Cooks set the water temperature of a pasta cooker with this knob, often with wet hands.

- Shaft: 6 mm diameter with a flat, 4.6 mm across, over its last 12 mm. Its tip stands 21.9 mm out from the panel's face.
- Travel: 270 degrees, clockwise from off. The first 90 are the off zone. The other 180 run evenly from 30 to 110 °C, and the cook must be able to read steps of 5 K at the top of the dial.
- Behind the knob, two screw heads 8 mm across and 3.1 mm high lie 14 mm to either side of the axis.
- A lamp's edge is 39.5 mm from the axis.
- The knob must stay on against a 20 N pull, yet come off by hand below 50 N for cleaning, without tools.
- It meets steam and salt splashes.
- 2,000 a year are needed.

I mould the knob in PA6-GF30. It is 54 mm across, which clears the lamp by 12.5 mm, and a 28 x 11 mm bar across its face gives wet fingers a hold. The bar is cored from behind by two tapered holes, which keep the section from getting thick. The hollow back clears the screw heads.

Seventeen engraved ticks, 11.25 degrees apart on a sloping ring, cover the 180 degrees in 5 K steps. Long and short ones alternate, and a separate 6 mm mark shows off. Ticks alone would not tell the cook one temperature from another, so 30, 50, 70, 90 and 110 are engraved inside their long ticks, with 30 at 90 degrees anticlockwise from the off mark and 110 at 270. Seen from the front they are 3 mm high, and the ring has 4.5 mm of room there. Like the ticks they are sunk 0.4 mm straight back, so that the mould draws off them.

A D-shaped socket takes the drive on the shaft's flat. The grip comes from four slit jaws, bored 5.92 mm for the 6 mm shaft. A bought steel C ring, 9.3 mm free, is spread over their 9.6 mm outside and presses with about 180 N. At a friction of 0.17, as when wet, the knob pulls off at about 30 N. Dry, glass-filled nylon on steel comes nearer 0.3, which makes 54 N, 4 N over the limit. The ring must therefore be 4 mm wide instead of 5: it then presses with about 144 N, and the knob pulls off at about 24 N wet and 43 N dry, which is to be tested. The model doesn't show the ring, so this change isn't in it.

The part in CadQuery (millimetres):

```python
"""Thermostat knob. z = 0 is its rear edge, 1 mm out from the panel's face; z points to the cook, and y to the off mark."""

import math

import cadquery as cq

THIN = 0.76
FILM = 0.3
SHAFT = 6
SHAFT_FLAT = 4.6
SHAFT_L = 23  # from the rear of the panel, which is a sheet (THIN) under a film (FILM)
KNOB_D, KNOB_H, KNOB_WALL, KNOB_GAP = 54, 24, 2, 1
DIAL = (25, 6), (15, 11)  # the sloping face that carries the ticks: radius and height
KNOB_BAR = 28, 11
FLAT_L, PLAY = 12, 0.05  # of the shaft's flat, and a side in the knob's socket
JAWS_D, JAWS_BORE, JAWS_Z, JAWS_SLIT = 9.6, 5.92, 1, 1.2  # the knob's slit hub, which grips the shaft
SCALE_FROM, SCALE_STEP, SCALE_TICKS = 90, 11.25, 17  # clockwise from the off mark: 110 down to 30 C in steps of 5 K
FIGURES = "110", "90", "70", "50", "30"  # at every fourth tick
FIGURE_W, FIGURE_H, FIGURE_PITCH, FIGURE_LINE = 1.8, 3, 2.4, 0.5  # a digit's width and height, their spacing, and the strokes' width
STROKES = {  # column and row of each stroke's lower left end, then of its upper right end
    "0": [(0, 0, 1, 0), (0, 2, 1, 2), (0, 0, 0, 2), (1, 0, 1, 2)],
    "1": [(0.5, 0, 0.5, 2)],
    "3": [(0, 0, 1, 0), (0, 1, 1, 1), (0, 2, 1, 2), (1, 0, 1, 2)],
    "5": [(0, 0, 1, 0), (0, 1, 1, 1), (0, 2, 1, 2), (1, 0, 1, 1), (0, 1, 0, 2)],
    "7": [(0, 2, 1, 2), (1, 0, 1, 2)],
    "9": [(0, 0, 1, 0), (0, 1, 1, 1), (0, 2, 1, 2), (1, 0, 1, 2), (0, 1, 0, 2)],
}
SHAFT_TIP = SHAFT_L - THIN - FILM - KNOB_GAP
ticks = [(0, 6)] + [(SCALE_FROM + k * SCALE_STEP, 2.5 if k % 2 else 4.5) for k in range(SCALE_TICKS)]

(r0, z0), (r1, z1) = DIAL
w, slope = KNOB_WALL, (z1 - z0) / (r0 - r1)
bar = (
    cq.Workplane("XY", origin=(0, 0, z1 - 1))
    .slot2D(*KNOB_BAR, 90)
    .extrude(KNOB_H - z1 + 1, taper=3)
    .faces(">Z")
    .edges()
    .fillet(1.5)
)
dial = (
    cq.Workplane("XZ")
    .polyline([(r0 - w + 0.5, 0), (KNOB_D / 2, 0), (KNOB_D / 2 - 0.2, w), (r0 + 0.3, w), (r0, z0), (r1, z1), (0, z1), (0, z1 - w), (r1 - 0.5, z1 - w), (r0 - w, z0 - 1.2)])
    .close()
    .revolve(360, (0, 0, 0), (0, 1, 0))
    .union(bar)
)
for y in (-8.5, 8.5):  # core the bar out
    dial = dial.cut(cq.Workplane(obj=cq.Solid.makeCone(3.3, 2.7, KNOB_H - z1, cq.Vector(0, y, z1 - w))))

# a 6 mm D shaft bottoms here, and is driven by its flat
tip_r, tip_flat = SHAFT / 2 + PLAY, SHAFT_FLAT - SHAFT / 2 + PLAY
draft = (FLAT_L + 1) * math.tan(math.radians(0.5))
mouth_r, mouth_flat = tip_r + draft, tip_flat + draft
tip_x = math.sqrt(tip_r**2 - tip_flat**2)
mouth_x = math.sqrt(mouth_r**2 - mouth_flat**2)
socket = (
    cq.Workplane("XY", origin=(0, 0, SHAFT_TIP - FLAT_L - 1))
    .moveTo(-mouth_x, mouth_flat)
    .threePointArc((0, -mouth_r), (mouth_x, mouth_flat))
    .close()
    .workplane(offset=FLAT_L + 1)
    .moveTo(-tip_x, tip_flat)
    .threePointArc((0, -tip_r), (tip_x, tip_flat))
    .close()
    .loft()
)
dial = dial.cut(socket)

# four jaws, whose tips spring off the core pin
inner, outer, root = JAWS_BORE / 2, JAWS_D / 2, z1 - w
jaws = (
    cq.Workplane("XZ")
    .polyline([(inner + 0.4, JAWS_Z), (outer - 0.4, JAWS_Z), (outer - 0.05, JAWS_Z + 0.6), (outer + 0.05, root), (inner + 0.2, root), (inner, JAWS_Z + 3.5), (inner, JAWS_Z + 0.6)])
    .close()
    .revolve(360, (0, 0, 0), (0, 1, 0))
)
slit_top = JAWS_SLIT / 2
slit_bottom = slit_top + root * math.tan(math.radians(1))
slit = (
    cq.Workplane("XZ")
    .polyline([(-slit_bottom, 0), (slit_bottom, 0), (slit_top, root), (-slit_top, root)])
    .close()
    .extrude(JAWS_D, both=True)
)
for angle in (45, 135):
    jaws = jaws.cut(slit.rotate((0, 0, 0), (0, 0, 1), angle))
dial = dial.union(jaws)

r, z = r0 - 1, z0 + slope - 0.4
for angle, length in ticks:
    tick = (
        cq.Workplane("YZ")
        .polyline([(r, z), (r, z1), (r - length, z1), (r - length, z + slope * length)])
        .close()
        .extrude(0.4, both=True)
        .rotate((0, 0, 0), (0, 0, 1), -angle)
    )
    dial = dial.cut(tick)

# figures, sunk along z like the ticks, so that the mould draws off them
band = (
    cq.Workplane("XZ")
    .polyline([(r0, z0 - 0.4), (r0, z1), (r1, z1), (r1, z1 - 0.4)])
    .close()
    .revolve(360, (0, 0, 0), (0, 1, 0))
)
step_x, step_y = FIGURE_W - FIGURE_LINE, (FIGURE_H - FIGURE_LINE) / 2
foot = (r1 + r - 4.5 - FIGURE_H) / 2  # midway between the ring's inner edge and the long ticks
for k, number in enumerate(FIGURES):
    strokes = []
    for i, digit in enumerate(number):
        left = (i - (len(number) - 1) / 2) * FIGURE_PITCH - FIGURE_W / 2
        for x0, y0, x1, y1 in STROKES[digit]:
            corner = cq.Vector(left + x0 * step_x, foot + y0 * step_y, 0)
            strokes.append(cq.Solid.makeBox((x1 - x0) * step_x + FIGURE_LINE, (y1 - y0) * step_y + FIGURE_LINE, KNOB_H, corner))
    figure = cq.Workplane(obj=strokes[0].fuse(*strokes[1:])).intersect(band)
    dial = dial.cut(figure.rotate((0, 0, 0), (0, 0, 1), -(SCALE_FROM + 4 * k * SCALE_STEP)))

result = dial
```
